- Job: hold the right landing leg of a drone, let it swing up 70°, and take the pull of the link that moves and locks it.
- Datum: the pivot axis, fore and aft. It turns on a sleeve of 5.95 mm between two cheeks 30 mm apart.
- Spring post: 6 mm thick, fixed from cheek to cheek, 9 mm outboard of the pivot and 4 mm above it. The part must clear it through the whole swing.
- Leg: a carbon tube of 25 mm, its axis 18 mm inboard of the pivot and its end 4 mm below it. It must come out for repair.
- Link: 3 mm thick, in the middle between the cheeks. It joins 18 mm from the pivot, straight above it when the leg leans out 24.5°. Its pin is a shoulder screw, 4 x 10 mm with 6 mm of M3 thread and a 7 mm head, put in from the tail side.
- Landing: 525 N in the link, and 80 N on the skid 230 mm ahead of or behind the leg, which makes 18 N m.
- Grass and dust. 3,000 a year.

Tube block, pivot barrel and lever all show in one side view, so the part starts as a 6061-T6 extrusion along the pivot. It is cut to 29.4 mm, which leaves 0.3 mm at each cheek and gives the 18 N m the widest possible base.

The tube enters 26 mm deep and stops at a shoulder with a 20 mm bore. A 1.2 mm slit and one M3 screw, 17.5 mm from the tube's axis, clamp it, so a broken leg can be changed. The block is rounded to 2.2 mm walls around the tube.

The lever is set 24.5° from the leg. It then stands upright when the leg is down, and the link pulls square to it. A 3.4 mm fork carries the pin on both sides of the link. On the tail side the lever is cut back to 5 mm from the middle, where the pin's head has room. The pin seats on its shoulder 9.8 mm deep, so tightening it can't pinch the fork.

The part in FreeCAD (millimetres):

```python
"""Leg socket right."""

import math
import FreeCAD as App
import Part
from FreeCAD import Vector

CLEAR = {2.2: 2.4, 2.5: 2.7, 3: 3.2, 4: 4.2}
LEAD_IN = 0.4
SHOULDER_D = 4
LONG_PIN = (10, 6)
TUBE_D = 25
SPLAY = 24.5
LEVER = 18
FORK_GAP, FORK_FLOOR, FORK_FACE = 3.4, 8.5, 5
LEVER_SEAT = LONG_PIN[0] - 0.2  # the pin tightens on its shoulder, with its head clear of the fork
SOCKET_W = 29.4
SLEEVE_D = 6
LEG_X = -18
SOCKET_TOP = -2
SOCKET_SEAT = -4
SOCKET_MOUTH = -30
PINCH_AT, EAR_OUT, EAR_W, SLIT = 17.5, 21, 10, 1.2


def swung(point, angle):
    """A point of the plane, turned about the origin."""
    c, s = math.cos(math.radians(angle)), math.sin(math.radians(angle))
    return (point[0] * c - point[1] * s, point[0] * s + point[1] * c, *point[2:])


def outline(*corners):
    """A face through corners (x, y, radius)."""
    points = [Vector(x, y, 0) for x, y, _ in corners]
    arcs = []
    for i, corner in enumerate(points):
        radius = corners[i][2]
        back = (points[i - 1] - corner).normalize()
        ahead = (points[(i + 1) % len(points)] - corner).normalize()
        half = back.getAngle(ahead) / 2
        reach = radius / math.tan(half)
        middle = (back + ahead).normalize() * (radius / math.sin(half) - radius)
        arcs.append((corner + back * reach, corner + middle, corner + ahead * reach))
    edges = []
    for i, arc in enumerate(arcs):
        edges.append(Part.LineSegment(arcs[i - 1][2], arc[0]).toShape())
        edges.append(Part.Arc(*arc).toShape())
    return Part.Face(Part.Wire(edges))


def block(x0, x1, y0, y1, z0, z1):
    return Part.makeBox(x1 - x0, y1 - y0, z1 - z0, Vector(x0, y0, z0))


def hole(d, spot, start, end):
    """A round cutter along z."""
    return Part.makeCylinder(d / 2, abs(end - start), Vector(spot[0], spot[1], min(start, end)))


def bore(d, start, end):
    """A round cutter along the tube."""
    return Part.makeCylinder(d / 2, end - start, Vector(LEG_X, start, 0), Vector(0, 1, 0))


ORIGIN = (0, 0)
LEVER_PIN = swung((0, LEVER), -SPLAY)


def socket_section():
    """The tube's block, the pivot's barrel and the lever."""
    inner, outer = LEG_X - EAR_OUT, LEG_X + SOCKET_W / 2
    lever = [swung(p, -SPLAY) for p in ((5, -4.5, 4.5), (3.7, LEVER + 3.5, 3.5), (-3.7, LEVER + 3.5, 3.5))]
    return outline((inner, SOCKET_MOUTH, 1), (outer, SOCKET_MOUTH, 0.5), (outer, -7, 2), *lever, (-6.5, SOCKET_TOP, 1), (inner, SOCKET_TOP, 1))


def socket_waist():
    """Seen along the tube, (across, outward): the block is rounded off toward its ear."""
    r, blend = SOCKET_W / 2, 5.5
    end = LEG_X - EAR_OUT - 6
    across = EAR_W / 2 + blend
    drop = math.sqrt((r + blend) ** 2 - across ** 2)
    angle = math.atan2(drop, across)
    c, s = math.cos(angle / 2), math.sin(angle / 2)
    half = [
        (EAR_W / 2, end),
        (EAR_W / 2, LEG_X - drop),
        (across - blend * c, LEG_X - drop + blend * s),
        (r * math.cos(angle), LEG_X - r * math.sin(angle)),
        (r * c, LEG_X - r * s),
        (r, LEG_X),
        (r, 20),
    ]
    right = [Vector(v, SOCKET_MOUTH, u) for u, v in half]
    left = [Vector(v, SOCKET_MOUTH, -u) for u, v in half]
    edges = [
        Part.LineSegment(right[0], right[1]).toShape(),
        Part.Arc(right[1], right[2], right[3]).toShape(),
        Part.Arc(right[3], right[4], right[5]).toShape(),
        Part.LineSegment(right[5], right[6]).toShape(),
        Part.LineSegment(right[6], left[6]).toShape(),
        Part.LineSegment(left[6], left[5]).toShape(),
        Part.Arc(left[5], left[4], left[3]).toShape(),
        Part.Arc(left[3], left[2], left[1]).toShape(),
        Part.LineSegment(left[1], left[0]).toShape(),
        Part.LineSegment(left[0], right[0]).toShape(),
    ]
    return Part.Face(Part.Wire(edges))


SOCKET_PINCH = (LEG_X - PINCH_AT, SOCKET_MOUTH + 8)


def make_leg_socket():
    """x outward, y up the leg, z along the pivot. The forked lever stands on the side of the nose."""
    section = socket_section()
    section.translate(Vector(0, 0, -SOCKET_W))
    piece = section.extrude(Vector(0, 0, 2 * SOCKET_W))
    # the waist also sets the width
    piece = piece.common(socket_waist().extrude(Vector(0, 30 - SOCKET_MOUTH, 0)))

    origin, z_axis = Vector(0, 0, 0), Vector(0, 0, 1)
    cutters = [
        block(-8, 8, 6, 30, FORK_FACE, SOCKET_W).rotated(origin, z_axis, -SPLAY),
        block(-8, 8, FORK_FLOOR, 30, -FORK_GAP / 2, FORK_GAP / 2).rotated(origin, z_axis, -SPLAY),
        bore(TUBE_D, SOCKET_MOUTH, SOCKET_SEAT),
        # the chamfer at the mouth of the bore
        Part.makeCone(TUBE_D / 2 + LEAD_IN, TUBE_D / 2 - LEAD_IN, 2 * LEAD_IN, Vector(LEG_X, SOCKET_MOUTH, 0), Vector(0, 1, 0)),
        bore(20, SOCKET_SEAT, SOCKET_TOP),
        block(LEG_X - EAR_OUT, LEG_X, SOCKET_MOUTH, SOCKET_TOP, -SLIT / 2, SLIT / 2),
        hole(CLEAR[3], SOCKET_PINCH, 0, EAR_W),
        hole(6, SOCKET_PINCH, EAR_W / 2, SOCKET_W),
        hole(3, SOCKET_PINCH, 0, -EAR_W),
        hole(SLEEVE_D, ORIGIN, -SOCKET_W / 2, SOCKET_W / 2),
        hole(SHOULDER_D, LEVER_PIN, FORK_FACE, FORK_FACE - LEVER_SEAT),
        hole(3, LEVER_PIN, 0, -SOCKET_W / 2),
    ]
    for cutter in cutters:
        piece = piece.cut(cutter)
    return piece.removeSplitter()


result = make_leg_socket()
Part.show(result)
```
